Please take on the right wing of a slow model airplane of 0.63 kg, including its aileron.

Datum is the root's leading edge, on the underside. The fuselage recess takes a root section 181 mm long and 22 mm thick with a flat underside. A carbon tube, 8 × 330 mm, carries the bending; its axis is 58 mm aft and 10 mm up, and it starts 1.5 mm out from the root face. A rib plate 1.5 mm thick closes the root from 48 to 127 mm aft; its collar round the tube is 11 mm across and 8 mm long. The aileron swings 25° each way. A servo with a case of 21.5 × 11.6 × 20 mm and a 12 mm arm drives it through a rod with 61 mm between its pivots. The rod's horn sits under the aileron, 201.5 mm out, and holds the rod 7 mm behind the hinge and 11 mm below the underside; two 3.6 mm bosses on its back plate pass through the foam. The servo's lead ends in a plug in the rib, 106 mm aft.

Lift reaches 23 N, centred 237 mm out. We need at least 0.085 m², a length below 650 mm and no more than 60 g bare. Outdoor use; 20,000 a year.

Sixty grams for this area means solid foam: about 1.3 L of beads at 35 g/L weighs 46 g. The steam mould gives the aerofoil and every pocket in one shot.

The section is thickest at 32% of the chord, right over the tube, which leaves at least 6 mm of foam above it. Tube, servo and lead all go in from the flat underside, where a recess takes a cover. The wing is 579 mm long and 0.096 m² in area. It thins to 13 mm near the raked tip.

The aileron is part of the moulding. It hinges 140 mm aft on a crushed web, 0.6 mm thick and 2 mm long, which strains 6.5% at 25°. The groove's flanks slope 16° each, so even at 32° they only come parallel, 1.8 mm apart. Slots free its ends.

The weak spot is the foam just beyond the tube. There 8.8 N × 110 mm on about 6060 mm³ gives 0.16 MPa, close to crushing, so it needs a load test.

CAD program (build123d, mm):

```python
"""Wing right. X runs aft from the aircraft's nose (the station), Y out along the wing from the aircraft's middle, Z up from the flat underside.
The brief's datum, the root's leading edge on the underside, lies at X = 260, Y = 22.5, Z = 0."""

import functools
import math
from build123d import *

WING_Z, DIHEDRAL = 116.5, 4
WING_ROOT, WING_KINK = 22.5, 440
WING_LE, WING_TE, TIP_TE = 260, 441, 433
WING_NOSE, WING_EDGE = 6.5, 2.6  # height of the nose; thickness of the trailing edge
FOIL_TOP = [(0.012, 0.25), (0.04, 0.47), (0.1, 0.74), (0.2, 0.94), (0.32, 1), (0.5, 0.88), (0.7, 0.58), (0.86, 0.28)]  # share of chord, share of rise
FOIL_LOW = [(0.012, 0.4), (0.04, 0.66), (0.1, 0.89), (0.22, 1)]
WING_ROWS = [(WING_ROOT, WING_ROOT, WING_LE, 22), (WING_KINK, WING_KINK, 265, 21), (568, 598, 300, 13)]
TIP_ROUND = 6
AILERON_HINGE, AILERON_Z, AILERON_IN, AILERON_OUT, AILERON_CORNER = 400, 5, 29, 438, 14
TAIL_HINGE = 851
TAIL_Z = 83
TAIL_T = 10
FIN_Z = TAIL_Z + TAIL_T / 2
RUDDER_FOOT = 799
RUDDER_SWEEP = 9
WEB_T, WEB_LAND, GROOVE_ANGLE, END_SLOT = 0.6, 2, 16, 2  # the mould crushes the beads to a tough web, strained 6.5% at full throw
GLUE = 0.1
ROOT_Z = 10
SPAR_X = 318
RIB_X = (308, 387)
RIB_T = 1.5
SPAR_D = 8
SPAR_L = 330
SPAR_COLLAR = 8
COVER_T, COVER_FRONT, COVER_FOOT, COVER_BAND, COVER_TAIL, WING_LEAD_X = 3.5, 311, (373, 44), (336, 195), 324, 331
SERVO_L = 21.5
SERVO_W = 11.6
SERVO_DOWN = 14
SERVO_AXIS = 5.8
SERVO_EARS = 29
SERVO_EAR_T = 2
SERVO_TOP = 9.5
SERVO_ROOF = 3.5  # foam over the tail servos; no bearing on this wing
ARM_HUB, ARM_T, ARM_TOP, ARM_HOLES = 7, 1.5, 13.3, (9, 12)
LINK_L = 61
WIRE_JOG = 4.8
HORN_HOLE_X = 7
HORN_H = 11
HORN_X = (4, 24)
HORN_W = 11
HORN_GRIP = 5.6
HORN_SCREWS, HORN_BOSS, HORN_PLATE_X = [(11.5, 3.3), (20.5, -3.3)], 3.6, 8
FOAM_BITE = 0.5  # screws draw the horn's back plate so far into the foam
AILERON_ROD_Y, ELEVATOR_ROD_Y, RUDDER_ROD_Y = 224, 40.5, -40


def side_plane(y=0):
    """Sketches on it are in station and height; it faces to port."""
    return Plane.XZ.offset(-y)


def outline(points, radius=0):
    """A polygon, with round corners."""
    face = Face(Wire.make_polygon([(*p, 0) for p in points]))
    face = face if face.normal_at().Z > 0 else Face(Wire.make_polygon([(*p, 0) for p in points[::-1]]))
    return face.fillet_2d(radius, face.vertices()) if radius else face


def prism(face, plane, depth, draft=0):
    """The face laid on a plane and drawn out along its normal, narrowing by the draft."""
    edges = face.edges()
    if draft and len(edges) == 1:
        r = edges[0].radius
        return plane * Solid.make_cone(r, r - depth * math.tan(math.radians(draft)), depth, Plane(edges[0].arc_center))
    return plane * (Solid.extrude_taper(face, (0, 0, depth), draft) if draft else Solid.extrude(face, (0, 0, depth)))


def wing_parting(x):
    """Height of the plane through the wing's nose and trailing edge."""
    return WING_NOSE + (WING_EDGE / 2 - WING_NOSE) * (x - WING_LE) / (WING_TE - WING_LE)


def aerofoil(y_front, y_rear, nose, thick, full=1, over=0, under=0):
    """A wing section. full under 1 flattens it toward its chord line; over and under widen it for the root recess."""
    front, rear = nose - max(over, under), WING_TE + max(over, under)

    def point(share, z):
        x = front + share * (rear - front)
        return Vector(x, y_front + share * (y_rear - y_front), wing_parting(x) + (z - wing_parting(x)) * full)

    level = lambda share: wing_parting(front) + (WING_EDGE + over - wing_parting(front)) * share
    top = [point(s, level(s) + rise * (thick + over - level(0.32))) for s, rise in FOIL_TOP] + [point(1, WING_EDGE + over)]
    low = [point(s, wing_parting(front) * (1 - drop) - under * drop) for s, drop in FOIL_LOW]
    tip, heel = point(0, wing_parting(front)), point(1, -under)
    spaced = lambda shares: [math.sqrt(s) for s in (0, *shares)]
    upper = Edge.make_spline([tip, *top], parameters=spaced([s for s, _ in FOIL_TOP] + [1]))
    lower = Edge.make_spline([tip, *low], parameters=spaced([s for s, _ in FOIL_LOW]))
    return Wire([upper, Edge.make_line(top[-1], heel), Edge.make_line(heel, low[-1]), lower])


ROUND_OFF = [(math.sin(math.radians(a)), math.cos(math.radians(a))) for a in (0, 20, 40, 60, 78)]  # a quarter circle, for tips


@functools.cache
def wing_skin():
    """The starboard wing with its raked, rounded tip and stepped trailing edge."""
    y_front, y_rear, nose, thick = WING_ROWS[-1]
    sweep = (nose - WING_ROWS[1][2]) / (y_front - WING_KINK)
    with BuildPart() as wing:
        add(Solid.make_loft([aerofoil(*row) for row in WING_ROWS], ruled=True))
        add(Solid.make_loft([aerofoil(y_front + TIP_ROUND * out, y_rear + TIP_ROUND * out, nose + TIP_ROUND * (out * sweep + 1 - full), thick, full) for out, full in ROUND_OFF]))
        with BuildSketch(Plane.XY.offset(-1)) as behind:
            add(outline([(WING_TE + 5, AILERON_OUT - AILERON_CORNER - 7), (WING_TE + 5, 620), (TIP_TE - 15, 620), (TIP_TE - 4, 601), (TIP_TE, 596), (TIP_TE, AILERON_OUT - 3)]))
        extrude(amount=30, mode=Mode.SUBTRACT)
    return wing.part


FIN = Plane((RUDDER_FOOT, 0, FIN_Z), (math.cos(math.radians(RUDDER_SWEEP)), 0, -math.sin(math.radians(RUDDER_SWEEP))), (0, 1, 0))


def wing_frame(side):
    return Pos(0, 0, WING_Z) * Rot(side * DIHEDRAL, 0, 0)


TAIL = Pos(TAIL_HINGE, 0, TAIL_Z)


def slab(x0, x1, y0, y1, radius=0):
    return outline([(x0, y0), (x1, y0), (x1, y1), (x0, y1)], radius)


def disc(x, y, d):
    return Face(Wire.make_circle(d / 2, Plane((x, y, 0))))


def up_from(z):
    return Plane.XY.offset(z)


def column(face, z0, z1, draft=0):
    """The face drawn from height z0 to z1, up or down, narrowing by the draft."""
    if z1 > z0:
        return prism(face, up_from(z0), z1 - z0, draft)
    return prism(face, up_from(-z0), z0 - z1, draft).mirror(Plane.XY)


def rod(start, way, d, length):
    return Solid.make_cylinder(d / 2, length, Plane(start, z_dir=way))


class Linkage:
    """Where a servo, its rod and its horn lie. out: the way along the hinge that the servo's output points."""

    def __init__(self, surface, hinge, out, seat, axis_z, arm, long_end):
        self.surface, self.hinge, self.out, self.seat, self.arm = surface, Pos(*hinge), out, seat, arm
        drop = axis_z - arm + seat + HORN_H
        x = HORN_HOLE_X - math.sqrt(LINK_L**2 - drop**2)
        rod_z, slope = ARM_TOP - ARM_T / 2 - WIRE_JOG / 2, math.degrees(math.asin(drop / LINK_L))
        frame = surface * self.hinge
        self.axis = Pos(x, -out * rod_z, axis_z)
        self.long_end = long_end
        self.servo = frame * self.axis * Plane((0, 0, 0), (-long_end, 0, 0), (0, out, 0)).location
        self.crank = frame * self.axis * Plane((0, 0, 0), (0, 0, -1), (0, out, 0)).location
        self.rod = frame * Pos(x, out * WIRE_JOG / 2, axis_z - arm) * Rot(0, slope, 0) * Rot(90 - 90 * out, 0, 0)
        self.clevis = frame * Pos(HORN_HOLE_X, 0, -seat - HORN_H) * Rot(0, slope, 0)
        self.horn = frame * Pos(0, 0, -seat)

    def servo_angle(self, deflection):
        """How far the servo turns to swing its surface so far."""
        x, _, z = Vector(HORN_HOLE_X, 0, -self.seat - HORN_H).rotate(Axis.Y, deflection) - self.axis.position
        reach = math.hypot(x, z)
        return round(math.degrees(math.atan2(-x, -z) + math.acos((reach**2 + self.arm**2 - LINK_L**2) / (2 * self.arm * reach))), 1)

    def servo_pockets(self):
        """The foam's pockets for the servo's case, ears and arm."""
        x, y, z = self.axis.position
        span = lambda a, b: sorted(y + self.out * v for v in (a, b))
        along = lambda grow: sorted(x + self.long_end * v for v in (-SERVO_AXIS - grow, SERVO_L - SERVO_AXIS + grow))
        floor = z + SERVO_W / 2
        faces = [(slab(*along(0.5), *span(-SERVO_DOWN - 0.5, SERVO_TOP + 0.5)), floor), (slab(*along((SERVO_EARS - SERVO_L) / 2 + 0.5), *span(-0.5, SERVO_EAR_T + 0.5)), floor),
                 (slab(x - 9.5, x + 9.5, *span(SERVO_TOP, ARM_TOP + 2.6), 1.5), z + ARM_HUB / 2 + 1)]
        return [self.hinge * column(face, -9, top, 1) for face, top in faces]

    def horn_pockets(self, hand=1):
        """The seat of the horn with its two holes, and the seat of the back plate; hand is -1 for a piece that is mirrored afterwards."""
        seat, back = (slab(x - 1, HORN_X[1] + 1, -HORN_W / 2 - 1, HORN_W / 2 + 1, 2) for x in (HORN_X[0], HORN_PLATE_X))
        holes = [column(disc(x, hand * y, HORN_BOSS + 0.5), -self.seat - 1, HORN_GRIP - self.seat + 1, 1) for x, y in HORN_SCREWS]
        return [self.hinge * s for s in (column(seat, -9, -self.seat, 3), *holes)], [self.hinge * column(back, 9, HORN_GRIP + FOAM_BITE - self.seat, 3)]


TAIL_SERVO_Z = TAIL_T / 2 - SERVO_ROOF - SERVO_W / 2
LINKAGES = {
    "left aileron": Linkage(wing_frame(-1), (AILERON_HINGE, -AILERON_ROD_Y, AILERON_Z), -1, AILERON_Z, 0.2, ARM_HOLES[1], -1),
    "right aileron": Linkage(wing_frame(1), (AILERON_HINGE, AILERON_ROD_Y, AILERON_Z), 1, AILERON_Z, 0.2, ARM_HOLES[1], -1),
    "elevator": Linkage(TAIL, (0, ELEVATOR_ROD_Y, 0), 1, HORN_GRIP / 2, TAIL_SERVO_Z, ARM_HOLES[0], 1),
    "rudder": Linkage(FIN.location, (0, RUDDER_ROD_Y, 0), -1, HORN_GRIP / 2, TAIL_SERVO_Z, ARM_HOLES[0], -1)}


def hinge_groove(x, z, y0, y1, way):
    """One of the two V grooves that leave a hinge's web, above (1) or below (-1) it."""
    flare = WEB_LAND / 2 + 9 * math.tan(math.radians(GROOVE_ANGLE))
    low, high = z + way * WEB_T / 2, z + way * (WEB_T / 2 + 9)
    return prism(outline([(x - WEB_LAND / 2, low), (x + WEB_LAND / 2, low), (x + flare, high), (x - flare, high)]), side_plane(y1), y1 - y0)


def cover_outline(grow=0):
    (foot_x, foot_y), (band_x, band_y), y0, y1 = COVER_FOOT, COVER_BAND, WING_ROOT + RIB_T, WING_ROOT + RIB_T + SPAR_L + 6
    g = grow
    return outline([(COVER_FRONT - g, y0 - 9 * g), (foot_x + g, y0 - 9 * g), (foot_x + g, foot_y + g), (band_x + g, foot_y + g), (band_x + g, band_y + g), (COVER_TAIL + g, band_y + g), (COVER_TAIL + g, y1 + g), (COVER_FRONT - g, y1 + g)], 2)


def wing_pockets(side):
    """What the lower and the upper half of the mould form in a wing, as it lies to starboard."""
    link, y0 = LINKAGES["right aileron"], WING_ROOT + RIB_T
    under, over = link.horn_pockets(side)
    channel = lambda d, length: [rod((SPAR_X, y0 - 1, ROOT_Z), (0, 1, 0), d, length + 1), column(slab(SPAR_X - d / 2, SPAR_X + d / 2, y0 - 1, y0 + length), -1, ROOT_Z)]
    lead = outline([(WING_LEAD_X - 3.5, y0 - 1), (COVER_FOOT[0] - 1, y0 - 1), (COVER_FOOT[0] - 1, COVER_FOOT[1] - 3), (WING_LEAD_X + 3.5, COVER_FOOT[1] - 3), (WING_LEAD_X + 3.5, COVER_BAND[1] + 7), (WING_LEAD_X - 3.5, COVER_BAND[1] + 7)], 2)
    slots = [column(slab(AILERON_HINGE - 1, WING_TE + 3, y - END_SLOT / 2 - 0.4, y + END_SLOT / 2 + 0.4), -1, 14, 3) for y in (AILERON_IN, AILERON_OUT)]
    notch = column(slab(RIB_X[0] - 1, RIB_X[1] + 1, WING_ROOT - 2, y0), -1, 24)
    under += [*link.servo_pockets(), column(cover_outline(GLUE), -1, COVER_T), *channel(SPAR_D + GLUE, SPAR_L + 1), *channel(SPAR_D + 3.4, SPAR_COLLAR + 0.5), column(lead, -1, ROOT_Z + 3, 1), notch, *slots]
    return under + [hinge_groove(AILERON_HINGE, AILERON_Z, AILERON_IN, AILERON_OUT, -1)], over + [hinge_groove(AILERON_HINGE, AILERON_Z, AILERON_IN, AILERON_OUT, 1)]


under, over = wing_pockets(1)
with BuildPart() as wing:
    add(wing_skin())
    add(under + over, mode=Mode.SUBTRACT)

result = wing.part
```
